Two push buttons on a robot vacuum cleaner's glass top need a frame that closes the gap round them and keeps them from falling out. Datum: the point midway between the buttons, on the flat plastic bed under the glass.
- Glass: 3 mm thick, lying on the bed, with a slot-shaped opening 29 mm wide whose end arcs are centred 13.5 mm to either side.
- Buttons: 18 mm across, centred in those arcs, tops 3 mm above the bed, stroke 0.3 mm. Each has a flange 20.4 mm across, its top 0.25 mm below the bed.
- Bed: a recess 21.8 mm across round each button.
- Touched daily and wiped with a damp cloth.
- 60,000 a year.

Polycarbonate, injection moulded, gives a tough glossy frame. It is 55 × 28 mm with round ends, which leaves 0.5 mm to the glass all round, and 3 mm thick, so it lies flush with glass and buttons.

The two holes are 18.4 mm across. A button has 0.2 mm of play on each side, but its 20.4 mm flange can't pass: the frame covers it by 1 mm all round.

Outside the bed's recesses a land at least 3.1 mm wide remains for glue. The upper outer edge is rounded by 1.2 mm, so that a cloth doesn't catch. Between the buttons there is also a small blind hole, 1.2 mm across and 1 mm deep.

CAD program (CadQuery, mm):

```python
"""Bezel. The brief's datum, midway between the buttons on the bed, lies at (0, -90, 73) here; z points up."""

import cadquery as cq

SIDES = (1, -1)
TOP_WALL = 3.0
DECK = 70
HEIGHT = 76
GLASS_Z = DECK + TOP_WALL
BUTTON_Y, BUTTON_X, BUTTON_D, BEZEL_W = -90, 13.5, 18, 28


bezel = (
    cq.Workplane("XY", origin=(0, BUTTON_Y, GLASS_Z))
    .slot2D(2 * BUTTON_X + BEZEL_W, BEZEL_W)
    .extrude(HEIGHT - GLASS_Z)
    .faces(">Z")
    .edges()
    .fillet(1.2)
)
bezel = (
    bezel.faces(">Z")
    .workplane(origin=(0, BUTTON_Y, HEIGHT))
    .pushPoints([(s * BUTTON_X, 0) for s in SIDES])
    .hole(BUTTON_D + 0.4)
    .faces(">Z")
    .workplane(origin=(0, BUTTON_Y + 6, HEIGHT))
    .hole(1.2, 1)
)

result = bezel
```
